On each side of a tunnel sprayer, this part closes the wing's outer face above the front wheel. Measured from the axle's centre (back, up), it joins a front plate at -750 mm from 570 mm upward, a sill whose top lies at 90 mm and starts at 640 mm, and a folded rear sheet through (690, 90), (690, 180), (560, 525) and (220, 855), while the wing's top sheet lies at 870 mm with a lip hanging outside this part down to 810 mm. The 1,000 mm tyre can rise 105 mm and, steered, crosses this part's plane within its own circle; stones and wet concrete hit the part, and 120 are needed a year.

Every neighbour meets this part in one plane, so it can be a flat plate. Without a fold, the same piece fits left and right. It is laser-cut from 4 mm S235 and welded in.

The rear edge follows the folded sheet's four points and covers its end. The top edge stops at 855 mm, so the wing's lip overlaps it by 45 mm and sheds water outside the joint. At the bottom a foot 50 mm wide stands on the sill.

The wheel arch is a run of straights joined by arcs of up to 400 mm radius. At rest it clears the tyre by at least 105 mm. With the wheel raised 105 mm, about 40 mm remains at the tightest place, behind the crown. Steering doesn't reduce that, as the tyre stays within its circle here.

The model, in OpenSCAD:

```openscad
// Wing skirt, drawn with x to the back and y up. The axle's centre lies at (0, 550).

$fn = 360;

RAIL_LOW = 720;
FRONT_Y = -750;
BEARER_H = 80;
SILL_TOP = RAIL_LOW - BEARER_H;
WING_T = 4;
WING_END = 220;
SKIRT_TOP = 1405;
WING_BACK = [[690, SILL_TOP], [690, 730], [560, 1075], [WING_END, SKIRT_TOP]];
WHEEL_ARCH = [
    [FRONT_Y, 1120],
    [-470, 990, 15],
    [-240, 1180, 250],
    [10, 1240, 400],
    [340, 1095, 400],
    [640, 730, 30],
    [640, SILL_TOP]
];

function xy(c) = [c[0], c[1]];
function unit(v) = v / norm(v);

// The arc of radius r that rounds corner p, from the side of u to the side of v.
function corner_arc(p, u, v, r) =
    let (
        half = acos(u * v) / 2,
        mid = unit(u + v),
        side = unit(u - v),
        centre = p + mid * r / sin(half),
        sweep = 180 - 2 * half,
        steps = max(2, ceil($fn * sweep / 360))
    )
    [for (i = [0:steps])
        let (a = sweep * (i / steps - 0.5))
        centre - r * (mid * cos(a) + side * sin(a))];

// Straights through the corners, with an arc at each corner that has a radius.
function rounded_path(corners) =
    let (n = len(corners))
    [for (k = [0:n - 1])
        let (c = corners[k], p = xy(c))
        each len(c) > 2
            ? corner_arc(
                p,
                unit(xy(corners[(k + n - 1) % n]) - p),
                unit(xy(corners[(k + 1) % n]) - p),
                c[2])
            : [p]];

// A plate within corners [x, y] or [x, y, radius].
module plate(corners, t) {
    linear_extrude(height = t)
        polygon(rounded_path(corners));
}

module wing_skirt() {
    plate([[FRONT_Y, SKIRT_TOP], each WHEEL_ARCH, each WING_BACK], WING_T);
}

wing_skirt();
```
